At each end of a linear motor stage, a plate closes the 33 mm wide track and backs the bumper that stops the carriage, so in a crash it takes 2.4 kN outward at 32 mm above the bed. From the plate's middle and the bed, it meets M3 threads at ±6.5 mm, 3.4 and 17.25 mm high in the track's two steel plates, M2.5 threads at ±7.5 mm, 10 mm high between them, and the bumper's M3 threads at ±6.5 mm, 28 mm high. Nothing may touch the bed or reach the carriage's top at 35 mm, since payloads overhang there, and each end has 25 mm of length to spare; the shop makes 800 a year for clean rooms.

The plate is a cantilever above the upper track screws, and the crash decides its material. Where their head bores and the side bevels cut the 6 mm section, its modulus is about 112 mm³. The stress is 2,400 × 14.75 / 112 = 316 MPa. 6061 would yield below that, so I use 7075-T6, milled from flat and clear anodised.

The plate is 33 mm wide and ends 34 mm above the bed, 1 mm under the carriage's top. Its lower edge is at 0.1 mm, so it can't lift the track off the bed.

All eight screw heads are sunk, 3.1 mm deep for M3 and 2.7 mm for M2.5, and nothing stands out at the end. A 3 mm bevel runs round the top and sides of the outer face, and a chamfer mill cuts it.

CAD program (FreeCAD, mm):

```python
"""End plate."""

import FreeCAD as App
import Part
from FreeCAD import Vector

CLEAR = {2: 2.4, 2.5: 2.9, 3: 3.4}
HEAD_BORE = {2.5: 5.2, 3: 6}
HEAD_SINK = {2.5: 2.7, 3: 3.1}
BACK, FRONT = -14.5, 18.5
TRACK_W = FRONT - BACK
YOKE_T = 5.5
SPACER_H = 9
SLOT_Z = YOKE_T + SPACER_H / 2
UPPER_Z = YOKE_T + SPACER_H
PLATE_H, PLATE_T, PLATE_BEVEL = 34, 6, 3
PLATE_LIFT = 0.1  # a plate is set on a shim, so that it ends above the mounting face
COLUMN, SPACER_COLUMN = 6.5, 7.5  # the screws' distance from the plate's middle
LOWER_ROW, UPPER_ROW, BUMPER_ROW = 3.4, UPPER_Z + YOKE_T / 2, 28
LOWER_SCREWS, UPPER_SCREWS, BUMPER_SCREWS = [[(s * COLUMN, z) for s in (-1, 1)] for z in (LOWER_ROW, UPPER_ROW, BUMPER_ROW)]
PLATE_HOLES = {3: LOWER_SCREWS + UPPER_SCREWS + BUMPER_SCREWS, 2.5: [(s * SPACER_COLUMN, SLOT_Z) for s in (-1, 1)]}


def counterbored(shape, points, d):
    along = Vector(0, 1, 0)
    for p in points:
        shape = shape.cut(Part.makeCylinder(HEAD_BORE[d] / 2, HEAD_SINK[d], p, along))
        shape = shape.cut(Part.makeCylinder(CLEAR[d] / 2, PLATE_T + 1, p, along))
    return shape


plate = Part.makeBox(TRACK_W, PLATE_T, PLATE_H - PLATE_LIFT, Vector(-TRACK_W / 2, -PLATE_T, PLATE_LIFT))
bevelled = [
    e for e in plate.Edges
    if abs(e.CenterOfMass.y + PLATE_T) < 1e-4 and e.CenterOfMass.z > PLATE_LIFT + 1
]
plate = plate.makeChamfer(PLATE_BEVEL, bevelled)
for d, holes in PLATE_HOLES.items():
    plate = counterbored(plate, [Vector(x, -PLATE_T, z) for x, z in holes], d)

result = plate
Part.show(result)
```
